- Lid and control panel of an outdoor switch box on a hired lifting machine.
- Box: 280 mm wide. Datum is the middle of its back edge; y runs to the door, whose outer face is at 204 mm.
- The lid lies on 3 mm foam, pressed to 2 mm above the box's rim.
- M5 nuts in both box sides, 12 mm below the rim, at y = 40 and 160.
- Ten standard 22 mm devices at (x, y): stop (−80, 110); key (−105, 45); lamp (−62, 35); release (±112, 170); grip (112, 115); selectors (±22, 165); gauges (−10, 70), (70, 70).
- Hard hand presses, gloves, grit, rain.
- 200 a year.

Gloved hands and grit would soon wear paint off a panel like this, so it is bare 304 stainless, 2 mm thick. It is laser cut with all its holes and folded twice.

The two folds make side flanges that hang 21 mm and slip over the box's 280 mm width. They stand 281 mm apart inside, which leaves 0.5 mm a side; at just 280 mm there would be nothing for the box's paint and the tolerance of the folds, and the lid could jam. Before the screws are tightened, slotted shims that fill the gap are slid up round them, between flange and box. Without shims the screws would draw each flange in by 0.5 mm, 14 mm below the sheet, and bow the sheet's middle up by 0.5 / 14 × 280 / 4 = 2.5 mm, where the foam can follow by only 1 mm. The flanges stiffen the sheet against a thump on the stop button and turn rain away from the foam joint. Each has two 5.5 mm holes, 14 mm below the sheet's underside: the nuts' 12 mm plus the 2 mm of pressed foam. The screws are therefore on the sides, and none pierces the top.

The sheet is 210 mm deep, so it overhangs the door by 6 mm and drips clear of the door's seal. The ten device holes are 22.5 mm.

The part in CadQuery (millimetres):

```python
"""Switch box top. z = 0 is the sheet's underside, 2 mm above the box's rim; x and y are from the middle of the box's back edge."""

import cadquery as cq

CLEAR = {3: 3.4, 4: 4.5, 5: 5.5, 6: 6.6, 8: 9, 10: 11, 12: 13.5, 16: 17.5}
BOX_L = 280
BOX_W = 200
BOX_TOP_T = 2
GASKET_GAP = 2
EAVES = 8
SIDE_PLAY = 0.5  # between each flange and the box, for paint and folds; shimmed at the screws
TOP_SCREWS = (40, 160)
TOP_SCREW_DROP = 12
PANEL_D = 22.5  # 22 mm control devices, IEC 60947-5-1
PANEL = {"Emergency stop": [(-80, 110)], "Key switch": [(-105, 45)], "Alarm lamp": [(-62, 35)], "Release button": [(-112, 170), (112, 170)],
         "Grip button": [(112, 115)], "Jog selector": [(-22, 165), (22, 165)], "Vacuum gauge": [(-10, 70), (70, 70)]}


def folded(half, drop, length, t, r):
    """A sheet t thick with both sides folded down, with inner radius r; half and drop are to its outer faces and lower edges."""
    base = cq.Workplane("XY", origin=(0, 0, -drop))
    outside = base.box(2 * half, length, drop + t, centered=(True, False, False)).edges("|Y and >Z").fillet(r + t)
    inside = base.box(2 * (half - t), length, drop, centered=(True, False, False)).edges("|Y and >Z").fillet(r)
    return outside.cut(inside)


def box_top(cutouts, eaves=0):
    half, drop = BOX_L / 2 + SIDE_PLAY + BOX_TOP_T, TOP_SCREW_DROP + 9
    return (
        folded(half, drop, BOX_W + BOX_TOP_T + eaves, BOX_TOP_T, 2)
        .copyWorkplane(cq.Workplane("YZ", origin=(half, 0, 0)))
        .pushPoints([(y, -TOP_SCREW_DROP - GASKET_GAP) for y in TOP_SCREWS])
        .hole(CLEAR[5])
        .copyWorkplane(cq.Workplane("XY", origin=(0, 0, BOX_TOP_T)))
        .pushPoints(cutouts)
        .hole(PANEL_D)
    )


seats = [spot for spots in PANEL.values() for spot in spots]

result = box_top(seats, EAVES)
```
